- A sliding block that ends a robot's base rotation 187° to each side of zero, so that the column can turn more than once.
- Datum: the base axis and the top of a machined ledge. Angles are from the slot's middle.
- Slot in the ledge: 56 wide, 54 deep, centred on radius 249.
- Steel guide on the ledge: 9.5 thick, with a 36 wide opening on the same radius.
- Buffers in the slot: their faces are parallel to the radii at ±42° and 40 mm short of them.
- Dog on the column: 36 wide, on radius 249, its underside 25 above the ledge. At zero it stands opposite the slot's middle.
- Free height above the ledge: 70.
- Crash load: 60 kN from dog to buffer.
- Greased; 1,200 a year.

The block has two levels: a body that slides under the guide, and a horn that rises through it to meet the dog.

The horn is 34 mm wide and reaches 58 mm above the ledge, so it overlaps the dog by 33 mm. Its corners are rounded by 2 mm, which leaves 30 mm of flat width; at 60 kN that is 60,000 / (33 x 30) = 61 MPa of contact pressure. At its root the horn is about 55 mm long, and bending gives 60,000 x 41.7 / (34 x 55² / 6) = 146 MPa. Ductile iron, which yields at 250 MPa or more, bears that in a plain section and slides well in a greased slot. But in a sharp inside corner at the body the stress would be more than twice as high, and a crash could start a crack. So the foot of both flanks has a 15 mm fillet, which holds the peak of this bending to about 1.42 x 146 = 207 MPa; 10 mm would leave 1.6 x 146 = 234 MPa, too near the yield point for a push that comes 10.5° aslant. The fillets stay within the guide's opening and end 10 mm below the dog. The horn's curved sides have only 1 mm to the guide and stay sharp at the foot. The slant bends them with 60,000 x sin 10.5° x 41.7 / (55 x 34² / 6) = 43 MPa, which at the horn's corners adds to the flanks' peak: 207 x cos 10.5° + 43 = 247 MPa, only just below the yield point. The sharp foot of the sides may raise the stress beyond that locally, so after a crash the horn's foot must be checked for cracks.

Dog and horn touch 10.5° apart, so the block must travel 187 - 180 + 10.5 = 17.5° to each side; the body's length follows from that. Its ends lie flat on the buffers and the horn's flanks flat on the dog. The body has 0.2 mm of play on each side.

At 1,200 a year a sand casting with stock all over saves milling the steps from a solid block.

The model, in build123d:

```python
"""Trailing stop."""

import math
from collections import namedtuple
from build123d import *

Z = Vector(0, 0, 1)
HERE = Location()
CUT = Mode.SUBTRACT
RANGES = {"A1": (-185, 185), "A2": (-40, 93), "A3": (-210, 58), "A4": (-350, 350), "A5": (-120, 120), "A6": (-350, 350)}
Crush = namedtuple("Crush", "d length kn stroke")
BASE_CRUSH = Crush(50, 80, 60, 50)
OVERRUN = 2  # degrees from the end of a range to its buffer
Ring = namedtuple("Ring", "circle count m start", defaults=(0,))
Reducer = namedtuple("Reducer", "flange body output length front seat case_screws out_screws dowel through sleeve bore ratio")
BASE_GEAR = Reducer(395, 350, 310, 155, 40, 70, Ring(373, 16, 12, 11.25), Ring(220, 12, 16), Ring(270, 1, 10, 15), True, 56, 0, 185)
A1_Z = 470  # the A1 reducer's output face
BASE_TOP = A1_Z - BASE_GEAR.seat
STOP_R = 249
STOP_W = 36
STOP_PLAY = 0.2
SLOT_W = 56
SLOT_DEEP = 54
HORN_W, HORN_TOP, HORN_ARC = 34, 458, 10.5  # the angle from the dog's middle to the block's, as they touch
HORN_FILLET = 15  # at the foot of each flank
STOP_TRAVEL = RANGES["A1"][1] + OVERRUN - 180 + HORN_ARC  # to each side
BASE_CRUSH_ARC = 42


def up(z):
    return Pos(0, 0, z)


def polar(r, angle):
    return r * math.cos(math.radians(angle)), r * math.sin(math.radians(angle))


def outline(points, at=HERE):
    """A closed sketch; a third number rounds that corner."""
    with BuildSketch() as sketch:
        with BuildLine():
            Polyline(*[p[:2] for p in points], close=True)
        make_face()
        for p in points:
            if len(p) > 2:
                fillet(sketch.vertices().sort_by_distance((*p[:2], 0))[0], p[2])
    return sketch.face().moved(at)


def curved_bar(w, corner, middle, arc, reach, at=HERE):
    """A piece of a ring, about +x. Its ends are parallel to the radii at +-arc, and lie reach beyond them."""
    with BuildSketch() as bar:
        Circle(middle + w / 2)
        Circle(middle - w / 2, mode=CUT)
        add(outline([(0, 0), polar(4 * middle, -arc), (4 * middle, 0), polar(4 * middle, arc)], Pos(-reach / math.sin(math.radians(arc)), 0)), mode=Mode.INTERSECT)
        fillet([v for v in bar.vertices() if abs(v.Y) > 1], corner)
    return bar.face().moved(at)


SLOT_REACH = BASE_CRUSH.length / 2
STOP_BODY = (SLOT_W - 2 * STOP_PLAY, 2, STOP_R, BASE_CRUSH_ARC - STOP_TRAVEL, -SLOT_REACH)
STOP_HORN = (HORN_W, 2, STOP_R, HORN_ARC, -STOP_W / 2)
STOP_BLOCK_Z = (STOP_PLAY - SLOT_DEEP, -STOP_PLAY, HORN_TOP - BASE_TOP)  # foot, shoulder and top, from the ledge

foot, shoulder, top = STOP_BLOCK_Z
neck = shoulder + HORN_FILLET  # the horn's corners are rounded from here up
with BuildPart() as root:  # the horn's foot, sunk into the body; the dog's room at each end leaves a fillet
    extrude(curved_bar(*STOP_HORN[:4], 0, up(shoulder - HORN_FILLET)), 2 * HORN_FILLET, dir=Z)
    for side in (-1, 1):
        near, far = -side * STOP_W / 2, side * STOP_W / 2
        room = outline([(near, shoulder, HORN_FILLET), (far, shoulder), (far, top), (near, top)], Rot(0, 0, side * HORN_ARC) * Location(Plane.YZ))
        extrude(room, 2 * STOP_R, both=True, mode=CUT)

with BuildPart() as block:
    extrude(curved_bar(*STOP_BODY, up(foot)), shoulder - foot, dir=Z)
    add(root.part)
    extrude(curved_bar(*STOP_HORN, up(neck)), top - neck, dir=Z)

result = block.part
```
